A sun sensor's quadrant diode and its 27 mm pinhole tube need a common seat on an instrument's outer plate. All heights are from that plate. Two M3 screws come up through it, 29 mm apart, and stand out 9 mm; an O-ring of 19 × 1.5 mm between them seals the joint, and one of 3.5 × 1 mm round each screw, sunk in the plate, seals its hole against the base's underside. The diode has a 14 mm can and a 15.3 mm flange, 0.6 mm thick, with a tab that sets its angle; its flange rests at 14.65 mm. The tube stands at 16 mm on an O-ring of 22.5 × 1 mm, and must shift 0.6 mm any way for aiming. It has a groove with a 45° flank, 2.4 to 3.9 mm above its end. The cable leaves sideways by an M8 gland with an 11 mm seal washer. It stands in rain; 40 a year.

Nearly every interface shares one axis, so the base is turned from 6061 bar, 37 mm across and 24 mm high, with bores from both ends, and anodised.

From below come a recess 1.2 mm deep for the joint's O-ring and an 18 mm chamber for the wires. From above comes a socket of 28.2 mm, the tube's 27 plus 0.6 mm play all round. In its floor a step 0.75 mm deep takes the 1 mm O-ring, and below that the diode's seat has a milled notch for the tab.

Three M3 screws, 120° apart and 4.5 mm above the socket's floor, aim the tube. Their chamfered tips bear on the groove's slanted flank, so they also pull the tube down onto its seal.

The gland needs a flat to seal on, so a 13 mm spot face is cut in the round side at 7.5 mm height. It ends below the aiming screws. The plate's screws get threads 10 mm deep for the 9 mm that stand out.

CAD program (CadQuery, mm):

```python
"""Sun sensor base."""

import cadquery as cq

SUN_BASE_D, SUN_BASE_L, SUN_SEAT, SUN_SCREW_Y, GLAND_Z = 37, 24, 16, 14.5, 7.5
SUN_D = 27
AIM_ANGLES, AIM_Z, AIM_PLAY = (-82, 38, 158), 4.5, 0.6
GLAND_FLAT = 17.2
GLAND_SEAT_D = 13
COARSE = {2: 0.4, 2.5: 0.45, 3: 0.5, 4: 0.7, 5: 0.8, 6: 1, 8: 1.25}


def turned(*corners):
    """Turned piece about Z, from the corners (diameter, z) of its half section."""
    points = [(d / 2, z) for d, z in corners]
    return cq.Workplane("XZ").polyline(points).close().revolve(360, (0, 0, 0), (0, 1, 0))


def tapped(d, depth):
    """A blind one is drilled three pitches deeper than its thread, and ends in the drill's point."""
    core, bottom = d - COARSE[d], depth + 3 * COARSE[d]
    return turned((0, 0), (d, 0), (d, depth), (core, depth), (core, bottom), (0, bottom + 0.3 * core))


SEAL_RECESS = 1.2
SUN_DIODE_SEAT, DIODE_FLANGE_SEAT, DIODE_FLANGE_T, DIODE_TAB_AT, DIODE_TAB_D = 14.2, 15.5, 0.6, (0, 8), 2  # TO-8 can, clocked by its tab
SUN_SEAL_D, SUN_SEAL_Z = 24.8, SUN_SEAT - 0.75  # for an O-ring of 1 cord, under the tube's end
DIODE_Z = SUN_SEAL_Z - DIODE_FLANGE_T

socket_d = SUN_D + 2 * AIM_PLAY
base = turned(
    (22.5, 0),
    (SUN_BASE_D - 2 * 0.3, 0), (SUN_BASE_D, 0.3),
    (SUN_BASE_D, SUN_BASE_L - 0.6), (SUN_BASE_D - 2 * 0.6, SUN_BASE_L),
    (socket_d + 2 * 0.3, SUN_BASE_L), (socket_d, SUN_BASE_L - 0.3),
    (socket_d, SUN_SEAT), (SUN_SEAL_D, SUN_SEAT),
    (SUN_SEAL_D, SUN_SEAL_Z), (DIODE_FLANGE_SEAT, SUN_SEAL_Z),
    (DIODE_FLANGE_SEAT, DIODE_Z), (SUN_DIODE_SEAT, DIODE_Z),
    (SUN_DIODE_SEAT, 13), (18, 13),
    (18, SEAL_RECESS), (22.5, SEAL_RECESS),
)

diode_tab = cq.Workplane("XY", origin=(*DIODE_TAB_AT, DIODE_Z)).circle(DIODE_TAB_D / 2).extrude(DIODE_FLANGE_T)
base = base.cut(diode_tab)

gland = cq.Workplane("YZ", origin=(-GLAND_FLAT, 0, GLAND_Z))
base = base.cut(gland.circle(GLAND_SEAT_D / 2).extrude(-2))  # spot face for the gland's seal
base = base.cut(gland.circle(8 / 2).extrude(9.3))

for s in (-1, 1):
    base = base.cut(tapped(3, 10).translate((0, s * SUN_SCREW_Y, 0)))

aim_screw = cq.Workplane("YZ", origin=(SUN_BASE_D / 2, 0, SUN_SEAT + AIM_Z)).circle(3 / 2).extrude(-4.6)
for angle in AIM_ANGLES:
    base = base.cut(aim_screw.rotate((0, 0, 0), (0, 0, 1), angle))

result = base
```
